Operators stand all day on a mower's steel platform, often in wet boots, and need grip and some cushioning. The covering lies on a flat floor inside a tubular rim. From the middle of the rim's rear inner edge, y forward, the rim's inner sides are about 302 mm either side of the centre at the rear and 332 mm at y = 305 mm; its rear corners have an inner radius of 111 mm. A toe board starts to rise at y = 345. The covering carries 1,200 N and meets sun, petrol drips, mud and a hose. 3,000 a year.

EPDM rubber stands sun and water well and grips a boot; petrol drips must be wiped off, as it swells in them. A 6 mm sheet cushions without feeling soft, and is bonded to the floor so that no edge lifts.

The outline follows the rim with a gap of about 2 mm: 310 mm deep, 660 mm wide at the front and narrower at the rear. It ends 33 mm short of the toe board's bend, so it lies flat everywhere.

The tread is raised diamonds, 30 × 7 mm and 1.5 mm high. Rows alternate between 45 degrees left and right, so there are edges against a slip in any direction, and water runs off between them.

Compression moulding forms sheet and tread together. The diamonds' sides slope by 20 degrees to release from the mould. Four half-round notches lie along the front edge.

The model, in CadQuery:

```python
"""Mat. Its underside is at z = 0; the middle of the rim's rear inner edge is at x = 0, y = -612."""

import cadquery as cq

FLOOR_Z = 291
LOOP_D = 28
LOOP_Z = FLOOR_Z + LOOP_D / 2
LOOP = [(315, -626, LOOP_Z), (346, -305, LOOP_Z), (306, -185, 500), (306, -115, 556)]
LOOP_RADII = [125, 60, 60]
MAT_T, MAT_FRONT, DIAMOND_PITCH = 6, -300, 49

inset = LOOP_D / 2 + 2
spots = [
    (DIAMOND_PITCH * k / 2, MAT_FRONT - 28 - DIAMOND_PITCH * row / 2, row)
    for row in range(11)
    for k in range(row % 2 - 12, 13, 2)
]

diamond = (
    cq.Workplane("XY")
    .polyline([(-15, 0), (0, -3.5), (15, 0), (0, 3.5)])
    .close()
    .extrude(1.5, taper=20)
    .val()
)
diamonds = (
    cq.Workplane("XY")
    .pushPoints(
        [
            cq.Location(cq.Vector(x, y, MAT_T), cq.Vector(0, 0, 1), 45 if row % 2 else -45)
            for x, y, row in spots
            if abs(x) - y < 805
        ]
    )
    .eachpoint(lambda loc: diamond.moved(loc))
)

holes = (
    cq.Workplane("XY")
    .pushPoints([(x, MAT_FRONT) for x in (-150, -50, 50, 150)])
    .circle(10 / 2)
    .extrude(MAT_T)
)

back_x, back_y = LOOP[0][0] - inset + 1, LOOP[0][1] + inset
front_x = LOOP[1][0] - inset
p = (
    cq.Workplane("XY")
    .polyline([(-front_x, MAT_FRONT), (-back_x, back_y), (back_x, back_y), (front_x, MAT_FRONT)])
    .close()
    .extrude(MAT_T)
    .edges("|Z and <Y")
    .fillet(LOOP_RADII[0] - inset)
    .edges("|Z and >Y")
    .fillet(30)
    .cut(holes)
    .union(diamonds)
)

result = p
```
